Two of these carry the fingers of a robot gripper, 800 a year, each moving 35 mm outward from the middle plane until it meets an end wall 51.5 mm from that plane. Measured from the plane of the two 4.97 mm rods, which lie 14 mm above and below the tool axis and take pressed-in bushes of 5 x 7 x 5, the motor's front is 7 mm behind; the jaw's own rack fills 6 to 0.5 behind and 4.8 to 9.5 above the axis, the other jaw's rack passes at the same place below, and a 12 mm pinion turns between them. The rack has an M2 thread 13.5 mm from the middle plane and an M2.5 thread at 8.8, both 7 above the axis; the finger bolts on in front with M2.5 screws at 8.8, 7 and 20 above and below, and takes up to 80 N outward, 64 mm ahead of the rods.

Jamming is the risk, because the load lies far ahead of the rods. The end wall and the stroke leave 51.5 - 35 = 16.5 mm of width, and I use 16.2 of it. With a bush at each end of each bore, the bushes' middles lie 16.2 - 5 = 11.2 mm apart, and 80 N x 64 / 11.2 = 457 N is shared by two rods. At a friction of 0.1 both ends together drag with 2 x 0.1 x 457 = 91 N, so a push on the finger alone locks the jaw. The rack pulls close to the rods and moves the jaw while the finger is free, but against the push it has to overcome that drag as well, 80 + 91 = 171 N in all. The motor's peak of 1.5 N m, at the pinion's pitch radius of 5.4 mm, gives each of the two racks 1500 / 5.4 / 2 = 139 N. So the jaw holds 80 N but cannot close against it; at that friction it grips with 139 / (1 + 91 / 80) = 65 N at most.

The block is 6061, milled, 13 mm thick and 48 high. That leaves 3 mm of metal before and behind the 6.98 mm bush bores, and 0.5 to the motor.

A pocket across the back seats the jaw's own rack against a face and a ledge. It clears the other rack by 0.2 to 0.3 mm. One finger screw goes through into the rack and ties all three pieces together; the other three have threads in the slider.

The outer face ends in two oval flanges 1.5 mm high, with small blind holes. They stand 3 mm apart so that a cutter passes between them.

CAD program (CadQuery, mm):

```python
"""Slider. x runs forward along the tool axis, with the rods' plane at x = 118.5; y runs outward from the middle plane, z up from the tool axis."""

import cadquery as cq

PRESS = 0.02  # ground pins and bushes in reamed holes
CLEAR = {1.6: 1.8, 2: 2.2, 2.5: 2.9, 3: 3.4, 4: 4.5}
CAP_HEAD = {2: 3.8, 2.5: 4.5, 3: 5.5, 4: 7}  # ISO 4762
ROD_X, ROD_Z, ROD_D = 118.5, 14, 5
BUSH = (ROD_D, 7, 5)
SLIDER_X, SLIDER_FRONT, SLIDER_W, FINGER_Z = 112, 125, 16.5, 24
LOBE_H, LOBE_GAP = 1.5, 3  # the two oval flanges on a slider's outer face; the gap lets a cutter between them
RACK_X = 112.5
RACK_W = 5.5
RACK_BACK = 9.5
RACK_SCREW_Y, FINGER_SCREW_Y, FINGER_SCREWS = 13.5, 8.8, (7, -7, 20, -20)

seat = RACK_X + RACK_W
slider = (
    cq.Workplane("XY", origin=(SLIDER_X, 0.3, 0))
    .box(SLIDER_FRONT - SLIDER_X, SLIDER_W - 0.3, 2 * FINGER_Z, centered=(False, False, True))
    .edges("|Y and <X")
    .fillet(5)
)

# for racks and pinion
pocket = (
    cq.Workplane("XZ", origin=(0, SLIDER_W, 0))
    .polyline([
        (SLIDER_X, -RACK_BACK - 0.2),
        (seat + 0.3, -RACK_BACK - 0.2),
        (seat + 0.3, 4.5),
        (seat, 4.5),
        (seat, RACK_BACK),
        (SLIDER_X, RACK_BACK),
    ])
    .close()
    .extrude(SLIDER_W)
)
around_lobes = (
    cq.Workplane("XZ", origin=(ROD_X, SLIDER_W, 0))
    .rect(FINGER_Z, 3 * FINGER_Z)
    .rarray(1, FINGER_Z + LOBE_GAP / 2, 1, 2)
    .slot2D(FINGER_Z - LOBE_GAP / 2, SLIDER_FRONT - SLIDER_X, 90)
    .extrude(LOBE_H)
)
slider = slider.cut(pocket).cut(around_lobes)

# bush seats and the flanges' holes
outer = cq.Workplane("ZX", origin=(0, SLIDER_W, 0))
slider = (
    slider.copyWorkplane(outer)
    .pushPoints([(ROD_Z, ROD_X), (-ROD_Z, ROD_X)])
    .hole(BUSH[1] - PRESS, SLIDER_W)
    .copyWorkplane(outer)
    .pushPoints([(4.6, ROD_X + 2.1), (-4.6, ROD_X + 2.1)])
    .hole(3.1, LOBE_H)
)
for side in (1, -1):
    drill = (
        cq.Workplane("XY", origin=(ROD_X - 0.5, SLIDER_W, side * 20.8))
        .polyline([(0, 0), (3.5 / 2, 0), (3.5 / 2, -4), (0, -4 - 0.3 * 3.5)])
        .close()
        .revolve(360, (0, 0), (0, 1))
    )
    slider = slider.cut(drill)

front = cq.Workplane("YZ", origin=(SLIDER_FRONT, 0, 0))
slider = (
    slider.copyWorkplane(front)
    .pushPoints([(FINGER_SCREW_Y, z) for z in FINGER_SCREWS[1:]])
    .hole(2.5, SLIDER_FRONT - SLIDER_X)
    .copyWorkplane(front)
    .pushPoints([(FINGER_SCREW_Y, FINGER_SCREWS[0])])
    .hole(CLEAR[2.5], SLIDER_FRONT - seat)
    .copyWorkplane(front)
    .pushPoints([(RACK_SCREW_Y, FINGER_SCREWS[0])])
    .cboreHole(CLEAR[2], CAP_HEAD[2] + 0.3, 3, SLIDER_FRONT - seat)
)

result = slider
```
